This band holds a flip-up face shield on the head, outdoors in sweat and rain; 100,000 are needed a year, and no metal may touch the head. From the middle of the visor's pivot axis (x back, z up, mm), the padded head reaches x = -117, y = ±72 and z = 71.5; each pivot has an M6 nut with its outer face at y = ±81.5, on a bolt that ends at y = ±75, a rubber washer seated at y = ±91 with a 10.8 hole flatted to 9.2, and two opposite stop lugs, 26° wide at 8 to 12 radius, 44° forward of down, ending at y = ±86 and pushing with 180 N each. Nape eyelets 16.8 thick pass through at (56, ±60, -40), facing 36° back and 12° down, and pull with 70 N; a crown buckle with a 32.4 x 2.1 channel and 3.8 studs at y = ±19 must give 50 of adjustment, and a foam sweatband hooks on at the temples.

The band must flex round the head yet carry stiff pivots, so it is one PP injection moulding, 1.5 mm thick, in its worn curve, with a 0.5 mm bead round the edge. A boss bridges the 17.5 mm from each side to the rubber washer. Solid, it would sink, so it has eight pockets and a 1.8 mm outer wall. The pockets are 28° wide and take the 26° lugs. A flatted spigot keeps the rubber from turning.

Each nut drops into a slot from above. The slot's flats stop it turning, and about 2 mm of plastic closes the slot toward the head. The arms end in 28 mm eyes, which leave about 5 mm round the 17 mm eyelet holes.

The crown strap is two halves, each with five 4.2 mm holes 7.1 mm apart: 2 x 4 x 7.1 = 57 mm of adjustment. Two outward cleats hold the sweatband. Bosses and side holes open outward, so that slides can form them.

The model, in build123d:

```python
"""Headband. About the centre of the arms' curve, which lies at (15.4, 0, -29.9) from the middle of the pivot axis; z leans 19 degrees back from upright."""

from functools import cache
from math import radians, sin, tan
from build123d import *

DRAFT = 0.6
SLOPE = tan(radians(DRAFT))
PLAY = 0.2
THROUGH = 150  # reach of a cut that goes right through
RIM_R = 95
GUARD_WALL = 2.2
BAND_TILT = 6
STRAP_T, BEAD_H, BEAD_W = 1.5, 0.5, 1.6
HEAD_HALF, CROWN_R, CROWN_BLEND, ARM_BLEND = 72, 90, 35, 15
BROW_X, BROW_TOP, BROW_FOOT, BROW_RISE = -117, 18, -12, 0.04  # its lower edge rises 1 in 25
BROW_FLAT, BROW_R, TEMPLE_ANGLE, TEMPLE_BLEND = 9, 42, 18.5, 25  # the band narrows toward the forehead
BROW_HALF = BROW_FLAT + BROW_R * tan(radians(45 - TEMPLE_ANGLE / 2))
TEMPLE_X = BROW_X + (HEAD_HALF - BROW_HALF) / tan(radians(TEMPLE_ANGLE))
PLATE_FRONT, PLATE_FOOT, PLATE_FILLET = -25, -21.5, 3.5
CROWN_X, CROWN_W, CROWN_TOP = 5, 32, 71.5
PLATE_BACK = [(CROWN_X + CROWN_W / 2, 29), (34, 19), (39, 3.5)]  # arcs, by three points each
ARM_BACK = [PLATE_BACK[-1], (60, -6.5), (72, -29)]
ARM_END = [(56, -39), (47, -45)]
ARM_FRONT = [(43, -35), (36, -25), (25, PLATE_FOOT)]
OPENING, OPENING_D = (12, 1), 27.5
PAD_FRONT, PAD_R, PAD_FILLET = -21, 18, 6  # the raised field round pivot and opening
ARM_HOLE, ARM_HOLE_D = (35.5, -9), 12.5
OVAL, OVAL_L, OVAL_W = (-35, 3.5), 16, 11
PEG_D, PEG_L, PEGS = 3.5, 3, [(-40.5, -7.5), (-17.5, -11.5)]
CLEAT_RUN, CLEAT_Z, CLEAT_W, CLEAT_TOE = 39.5, 4.5, 2.8, 2.2  # the sweatband hangs on two cleats, so far along the temples
CROWN_GAP, CROWN_STEP, CROWN_HOLES, CROWN_HOLE_D = 13.5, 4.5, 5, 4.2  # the step in degrees
STUD_ANGLE = 12
FOAM_T = 2
FOLD_R = 2.1
LIFT = 100
STOP_SPAN = 26
BOSS_D, BOSS_WALL, BOSS_HUB_D, POCKETS, POCKET_SPAN = 28, 1.8, 11.5, 8, STOP_SPAN + 2
SPIGOT_D, SPIGOT_FLATS, SPIGOT_H = 11, 9.4, 1.1  # holds the rubber washer, in line with the pockets
RUBBER_T = 2
SQUEEZE = 0.25
WASHER_D = 30
BOSS_END = RIM_R - GUARD_WALL - RUBBER_T + SQUEEZE
BOLT_L = 25
BOLT_HOLE_D = 6.4
HEX = 10
NUT_H = 5.2
NUT_SEAT = 81.5
NUT_WALL = 1.6
NAPE_CENTRE, NAPE_TILT = (12.2, 0, -31.3), 25
NAPE_R = 75
INNER_R = NAPE_R - PLAY / 2 - STRAP_T
EYE_ANGLE = 52
EYE_LEAD = 4
EYE_RISE = 4
EYE_D = 34
ARM_R, ARM_EYE_D, ARM_EYE_LAND, ARM_EYE_DRAFT = 72.8, 28, 0.5, 0.4  # each arm ends in a flat round eye
EYELET_HOLE_D = 17
CASE_WALL = 1.6
FLOOR_R = INNER_R - PLAY
COVER_R = FLOOR_R - CASE_WALL
FOOT = (Align.CENTER, Align.CENTER, Align.MIN)
FROM_LEFT, FROM_RIGHT, FROM_BELOW = (Align.MIN, Align.CENTER), (Align.MAX, Align.CENTER), (Align.CENTER, Align.MIN)


def on_eye(side):
    """The middle of an arm's eye, on its inside: z outward."""
    return Rot(0, 0, side * EYE_ANGLE) * Pos(ARM_R, side * EYE_LEAD, EYE_RISE) * Rot(0, 90, 0)


PIVOTS = [Plane((0, 0, 0), x_dir=(0, 0, -1), z_dir=(0, side, 0)).location for side in (-1, 1)]
BOSSES = [Rot(0, LIFT / 2 - BAND_TILT, 0) * pivot for pivot in PIVOTS]  # x toward a stop lug
TEMPLE = Pos(BROW_X + BROW_R, BROW_FLAT) * Rot(0, 0, TEMPLE_ANGLE) * Pos(0, BROW_R)  # x along the inside of the right temple
CLEAT_X, CLEAT_ROOT, _ = (TEMPLE * Pos(CLEAT_RUN, 2 * FOLD_R)).position
CLEAT_Y = CLEAT_ROOT + FOAM_T + 2 * PLAY
CROWN = Pos(CROWN_X, 0, CROWN_TOP - CROWN_R)
CROWN_ROWS = [CROWN * Rot(side * (STUD_ANGLE + (k - 1) * CROWN_STEP), 0, 0) * Pos(0, 0, CROWN_R + STRAP_T / 2) for side in (-1, 1) for k in range(CROWN_HOLES)]
ARM_CURVE = Rot(0, -BAND_TILT, 0) * Pos(NAPE_CENTRE) * Rot(0, NAPE_TILT, 0)
EYES = [ARM_CURVE * on_eye(side) for side in (-1, 1)]


def sector(inner, outer, start, end):
    """A piece of a ring between two angles."""
    with BuildSketch() as ring:
        with BuildLine():
            arcs = [CenterArc((0, 0), r, start, end - start) for r in (inner, outer)]
            for tip in (0, 1):
                Line(arcs[0] @ tip, arcs[1] @ tip)
        make_face()
    return ring.sketch


def spigot(room=0):
    """The section of the boss's spigot, or a hole for it."""
    with BuildSketch() as section:
        Circle((SPIGOT_D + room) / 2)
        Rectangle(SPIGOT_FLATS + room, 2 * SPIGOT_D, mode=Mode.INTERSECT)
    return section.sketch


def both_sides(half):
    """Points from one side of the head to the other."""
    return [(x, -y) for x, y in reversed(half) if y] + half


def side_edges(room, axis):
    """The last edge along that axis of each flat side."""
    flats = room.faces().filter_by(GeomType.PLANE).sort_by(Axis.Y)
    return [side.edges().sort_by(axis)[-1] for side in (flats[0], flats[-1])]


def side_y(x):
    """The inside of the band at that x."""
    return HEAD_HALF - max(TEMPLE_X - x, 0) * tan(radians(TEMPLE_ANGLE))


def brow_plan(grow):
    """The room inside brow, temples and flat sides, grown outward."""
    half = [(BROW_X, BROW_HALF), (TEMPLE_X, HEAD_HALF), (THROUGH, HEAD_HALF)]
    with BuildSketch() as plan:
        Polygon(*both_sides(half)[::-1], align=None)
        fillet(plan.vertices().group_by(Axis.X)[0], BROW_R)
        fillet(plan.vertices().group_by(Axis.X)[-2], TEMPLE_BLEND)
        offset(amount=grow, kind=Kind.INTERSECTION)
    return plan.sketch


def nape_plan(grow):
    """The room between the arms' flat ends and the curve round the nape, grown outward."""
    back, front = [(on_eye(1) * Pos(0, y)).position for y in (-EYE_D / 2, THROUGH / 2)]
    with BuildSketch() as plan:
        with BuildLine():
            bow = ThreePointArc((back.X, -back.Y), (COVER_R, 0), (back.X, back.Y))
            Polyline(bow @ 1, (front.X, front.Y), (-2 * THROUGH, front.Y), (-2 * THROUGH, -front.Y), (front.X, -front.Y), bow @ 0)
        make_face()
        offset(amount=grow, kind=Kind.INTERSECTION)
    return plan.sketch


@cache
def head_room(grow):
    """The room inside the headband, grown outward: temples, crown and nape blend into two flat sides."""
    with BuildPart() as crown:
        with BuildSketch(Plane.XY.offset(BROW_TOP / 2)), Locations((CROWN_X - CROWN_W / 2 - BEAD_W, 0)):
            Rectangle(THROUGH, 2 * (HEAD_HALF + grow - BROW_TOP / 2 * SLOPE), align=FROM_LEFT)
        extrude(amount=THROUGH, taper=DRAFT)
        with BuildSketch(CROWN * Plane.YZ.location):
            Circle(CROWN_R + grow)
        extrude(amount=2 * THROUGH, both=True, mode=Mode.INTERSECT)
        fillet(side_edges(crown, Axis.Z), CROWN_BLEND + grow)
    with BuildPart() as room:
        with BuildSketch(Plane.XY.offset(-THROUGH)):
            add(brow_plan(grow + THROUGH * SLOPE))
        extrude(amount=THROUGH + BROW_TOP + PLATE_FILLET / 2, taper=DRAFT)
        with BuildSketch(ARM_CURVE):
            add(nape_plan(grow))
        extrude(amount=2 * THROUGH, both=True, mode=Mode.INTERSECT)
        fillet(side_edges(room, Axis.X), ARM_BLEND + grow)
        add(crown.part)
    return room.part


def band_outline():
    """The headband from the side."""
    crown_front, front = CROWN_X - CROWN_W / 2, BROW_X - STRAP_T - 2 * BEAD_W
    corners = [(PLATE_FRONT, PLATE_FOOT), (PLATE_FRONT, BROW_FOOT), (crown_front, BROW_TOP), PLATE_BACK[0], ARM_BACK[0]]
    with BuildSketch() as outline:
        with BuildLine():
            Polyline(ARM_FRONT[-1], *corners[:2], (front, BROW_FOOT + BROW_RISE * (PLATE_FRONT - front)), (front, BROW_TOP), corners[2],
                     (crown_front, CROWN_R), (crown_front + CROWN_W, CROWN_R), PLATE_BACK[0])
            for arc in (PLATE_BACK, ARM_BACK, ARM_FRONT):
                ThreePointArc(*arc)
            Polyline(ARM_BACK[-1], *ARM_END, ARM_FRONT[0])
        make_face()
        fillet([outline.vertices().sort_by_distance(corner)[0] for corner in corners], PLATE_FILLET)
    return outline.sketch


def pivot_boss():
    """A ribbed stand-off between the band's side and the rubber washer."""
    height = BOSS_END - HEAD_HALF - STRAP_T
    with BuildPart() as boss:
        with BuildSketch(Plane.XY.offset(BOSS_END)):
            Circle(BOSS_D / 2)
        extrude(amount=-height, taper=-DRAFT)
        with BuildSketch(Plane.XY.offset(BOSS_END)), PolarLocations(0, POCKETS):
            add(sector(BOSS_HUB_D / 2, BOSS_D / 2 - BOSS_WALL, -POCKET_SPAN / 2, POCKET_SPAN / 2))
        extrude(amount=-height, taper=DRAFT, mode=Mode.SUBTRACT)
        with BuildSketch(Plane.XY.offset(BOSS_END)):
            add(spigot())
        extrude(amount=SPIGOT_H)
    return boss.part


def nut_plan(flats):
    """A slot that opens upward, along -x, from a V for a hexagon's corner."""
    side, wide = flats * tan(radians(30)), flats / 2 + THROUGH * SLOPE
    with BuildSketch() as plan:
        Polygon((side, 0), (side / 2, flats / 2), (-THROUGH, wide), (-THROUGH, -wide), (side / 2, -flats / 2), align=None)
    return plan.sketch


def nut_slot(flats, start, end):
    """That slot between two distances along the pivot's axis, with draft."""
    with BuildPart() as slot:
        with BuildSketch(Plane.ZY.offset(-HEX)), Locations((start, 0)):
            Rectangle(end - start, BOSS_D, align=FROM_LEFT)
        extrude(amount=THROUGH, taper=-DRAFT)
        with BuildSketch():
            add(nut_plan(flats))
        extrude(amount=THROUGH, mode=Mode.INTERSECT)
    return slot.part


def band_moulding():
    """The headband, about the middle of the pivot axis."""
    root, tip, face = side_y(CLEAT_X) + STRAP_T / 2, CLEAT_Y + STRAP_T, HEAD_HALF + STRAP_T + BEAD_H + PLAY / 2
    foot, seat, lobe = CLEAT_Z - CLEAT_W / 2, CLEAT_Z + CLEAT_W / 2, (EYES[0] * Pos(0, 0, STRAP_T / 2)).position
    with BuildSketch() as pad:
        with Locations(OPENING):
            Circle(PAD_R)
            Rectangle(OPENING[0] - PAD_FRONT, 2 * PAD_R, align=FROM_RIGHT)
        fillet(pad.vertices().group_by(Axis.X)[0], PAD_FILLET)
    with BuildPart() as field:  # all of the outside but the bead round the edge, the raised field and a rib over each cleat
        with BuildSketch(Plane.XZ):
            add(band_outline())
            offset(amount=-BEAD_W)
            add(pad.sketch, mode=Mode.SUBTRACT)
            with Locations((CLEAT_X, CLEAT_Z)):
                Rectangle(CLEAT_W, BROW_TOP, align=FROM_BELOW, mode=Mode.SUBTRACT)
        extrude(amount=THROUGH, both=True)
        with Locations(EYES):
            Cylinder(EYE_D / 2 + STRAP_T, EYE_D)
        add(head_room(STRAP_T), mode=Mode.SUBTRACT)
    with BuildPart() as housing:
        with BuildSketch(Plane.XY.offset(NUT_SEAT + NUT_WALL)):
            Circle((BOSS_D - BOSS_WALL) / 2)
            add(nut_plan(HEX + 2 * NUT_WALL), mode=Mode.INTERSECT)
        extrude(amount=HEAD_HALF + STRAP_T / 2 - NUT_SEAT - NUT_WALL, taper=-DRAFT)
    with BuildPart() as band:
        with BuildSketch(Plane.XZ) as outline:
            add(band_outline())
            with Locations((lobe.X, lobe.Z)):
                Ellipse(ARM_EYE_D / 2 * sin(radians(EYE_ANGLE)), ARM_EYE_D / 2, rotation=BAND_TILT - NAPE_TILT)
            fillet(outline.vertices().sort_by_distance(ARM_BACK[-1])[:2], STRAP_T)
            with Locations(OPENING):
                Circle(OPENING_D / 2, mode=Mode.SUBTRACT)
            Circle(WASHER_D / 2)
            with Locations(ARM_HOLE):
                Circle(ARM_HOLE_D / 2, mode=Mode.SUBTRACT)
            with Locations(OVAL):
                SlotOverall(OVAL_L, OVAL_W, rotation=90, mode=Mode.SUBTRACT)
        extrude(amount=THROUGH, both=True)
        add(head_room(STRAP_T + BEAD_H), mode=Mode.INTERSECT)
        add(head_room(0), mode=Mode.SUBTRACT)
        add(field.part, mode=Mode.SUBTRACT)
        # Pivot bosses: each takes its nut from above, and is closed toward the head
        with Locations(BOSSES):
            add(pivot_boss())
        with Locations(PIVOTS):
            add(housing.part)
            add(nut_slot(HEX, NUT_SEAT - NUT_H - PLAY / 2, NUT_SEAT), mode=Mode.SUBTRACT)
            add(nut_slot(HEX - NUT_WALL, face, NUT_SEAT - NUT_WALL), mode=Mode.SUBTRACT)
        with BuildSketch(*(pivot * Pos(0, 0, NUT_SEAT) for pivot in PIVOTS)):
            Circle(BOLT_HOLE_D / 2)
        extrude(amount=BOLT_L, taper=-DRAFT, mode=Mode.SUBTRACT)
        # Pegs and cleats
        with BuildSketch(*(Plane((x, side * (side_y(x) + STRAP_T / 2), z), z_dir=(0, side, 0)) for x, z in PEGS for side in (-1, 1))):
            Circle(PEG_D / 2)
        extrude(amount=PEG_L, taper=DRAFT)
        with BuildSketch(Plane.YZ.offset(CLEAT_X)):
            Polygon((root, foot), (tip, foot + PLAY), (tip, seat + CLEAT_TOE), (CLEAT_Y, seat + CLEAT_TOE), (CLEAT_Y, seat), (root, seat), align=None)
            mirror(about=Plane.YZ)
        extrude(amount=CLEAT_W / 2, both=True)
        # The holes of the nape joints are square to the arm behind, where the strap pulls; in front they open out beyond a land
        for side, eye in zip((-1, 1), EYES):
            for z in (0, STRAP_T):
                with BuildSketch(eye * Pos(0, side * ARM_EYE_DRAFT * z, ARM_EYE_LAND + z)):
                    Circle(EYELET_HOLE_D / 2 + ARM_EYE_DRAFT * z)
            loft(ruled=True, mode=Mode.SUBTRACT)
        with Locations(EYES):
            Hole(EYELET_HOLE_D / 2, ARM_EYE_LAND)
        # The crown halves: their rows of holes and the gap between their ends
        with Locations(CROWN_ROWS):
            Hole(CROWN_HOLE_D / 2, STRAP_T)
        with Locations(CROWN):
            Box(2 * CROWN_W, CROWN_GAP, THROUGH, align=FOOT, mode=Mode.SUBTRACT)
    return band.part


with BuildPart() as band, Locations(ARM_CURVE.inverse()):
    add(band_moulding())

result = band.part
```
